Two parallel shafts in a robot's forearm, 34 mm apart, each have to be joined end to end with the tail of a gear pinion in the wrist, so that the wrist can be taken off without opening its gears. Measured from the middle of the joint, both tails are 8.98 mm across, end 0.5 mm short of it and have a 3 mm cross-hole at 10 mm; the driving shaft steps up to 10 mm at 18 mm from the middle. The joint passes 5.6 N m in peaks at up to about 2,000 rpm, a wall runs 13 mm from each axis, grease is present, and 600 pieces are needed a year.

Both tails are the same size and in line, so a plain sleeve does the job: 18 mm outside, 36 mm long, turned from C45 and reamed to 9 mm right through. One reamed bore keeps the two tails true to each other. The length ends at the driving shaft's step, and the outside stays 4 mm off the wall and 16 mm from its twin.

A 3 mm cross-hole at 10 mm each side of the middle takes a spring pin. At 5.6 N m each pin is sheared at two places with 5.6 / 0.009 = 620 N each, against the 2.75 kN that such a pin bears at each. The sleeve itself sees about 5 MPa of twist, before the holes' local effect.

To part the wrist from the forearm, the fitter drives out one pin per shaft and pulls the tail from the sleeve. The rims have 0.3 mm chamfers, so that the tails enter easily.

The model, in FreeCAD:

```python
"""Coupling."""

import FreeCAD as App
import Part
from FreeCAD import Vector

PIN_D = 3  # ISO 8750
TAIL_D = 9
HUB_D = 18
COUPLING_PIN, COUPLING_HALF = 10, 18


def bush(bore, d, z0, z1, chamfer=0.3):
    r0, r1 = bore / 2, d / 2
    points = [
        (r0 + chamfer, z0), (r1 - chamfer, z0),
        (r1, z0 + chamfer), (r1, z1 - chamfer),
        (r1 - chamfer, z1), (r0 + chamfer, z1),
        (r0, z1 - chamfer), (r0, z0 + chamfer),
    ]
    corners = [Vector(0, r, z) for r, z in points]
    section = Part.Face(Part.makePolygon(corners + corners[:1]))
    return section.revolve(Vector(0, 0, 0), Vector(0, 0, 1), 360)


part = bush(TAIL_D, HUB_D, -COUPLING_HALF, COUPLING_HALF, 0.3)
holes = [
    Part.makeCylinder(PIN_D / 2, HUB_D + 2, Vector(-HUB_D / 2 - 1, 0, z), Vector(1, 0, 0))
    for z in (-COUPLING_PIN, COUPLING_PIN)
]

result = part.cut(holes)
Part.show(result)
```
